Upright wall in a floor robot's frame, between the battery behind and the polishing lift in front. Datum: middle of its bottom edge, front face.

- Stands on the floor plate. A shelf lies 421 mm above, side plates have their inner faces 176 mm to each side.
- Two lift plates, 6 mm thick, meet the front face with inner faces 44 mm off centre. Each has tabs 16 mm wide at heights 92 and 252.
- Two motor drives hang on the front, each on four M4 screws: 92 and 152 mm off centre, heights 203 and 369.
- The battery (43 kg) slides up from behind. Two 10 mm screw heads on its front, 30 mm off centre and 332 high, must locate it.
- If the lift stalls, it pulls down on its plates with 1,500 N, 103 mm ahead of the face.
- 1,000 a year, indoors, some dust.

Everything here meets one plane, so a flat plate is enough: S235, laser-cut to 352 × 421 mm and welded on all four edges. It closes the frame into a box, and no folds are needed for stiffness.

The thickness follows from the drives. At 4 mm an M4 thread has more than five turns, so the eight screws go straight into the plate, without nuts on the battery side.

The lift plates locate themselves by their tabs in four slots of 6.3 × 16.3 mm, with 0.3 mm of play for welding. A stalled lift gives 1,500 × 0.103 = 155 N m; over the 160 mm between tabs that is about 480 N at each one.

Two 10.8 mm holes take the battery's screw heads. With 0.4 mm all round they find their place as the battery slides home.

CAD program (CadQuery, mm):

```python
"""Bulkhead, drawn flat: x runs across, y up from the ground under the robot, so its bottom edge lies at y = 188. The front face is z = 4."""

import cadquery as cq

PLATE = 6
LUG_X = 44
TAB, TAB_PLAY = 16, 0.3  # width of the lift plates' tabs, and their play in the slots
LUG_TABS = (280, 440)
BASE_Z = 180
BASE_T = 8
FLOOR = BASE_Z + BASE_T
SHEET = 4
SIDE_X, SHELF_Z = 180, 609  # outer face of the side frames, underside of the shelf
BATTERY_PEGS = ((30, 520), (-30, 520))
PAD_DRIVE = (150, 90, 42, ((83, 30), (-83, 30), (83, -30), (-83, -30)))


# The pad drives stand on end, one on each side
unit_screws = [(side * (122 + y), 474 - side * x) for side in (1, -1) for x, y in PAD_DRIVE[3]]

# Slots for the tabs of two plates whose inner faces lie at LUG_X and -LUG_X
tab_slots = [(side * (LUG_X + PLATE / 2), v) for side in (1, -1) for v in LUG_TABS]

result = (
    cq.Workplane("XY")  # x, z
    .moveTo(0, (FLOOR + SHELF_Z) / 2)
    .rect(2 * (SIDE_X - SHEET), SHELF_Z - FLOOR)
    .pushPoints(unit_screws)
    .circle(4 / 2)
    .pushPoints(BATTERY_PEGS)
    .circle(10.8 / 2)
    .pushPoints(tab_slots)
    .rect(PLATE + TAB_PLAY, TAB + TAB_PLAY)
    .extrude(SHEET)
)
```
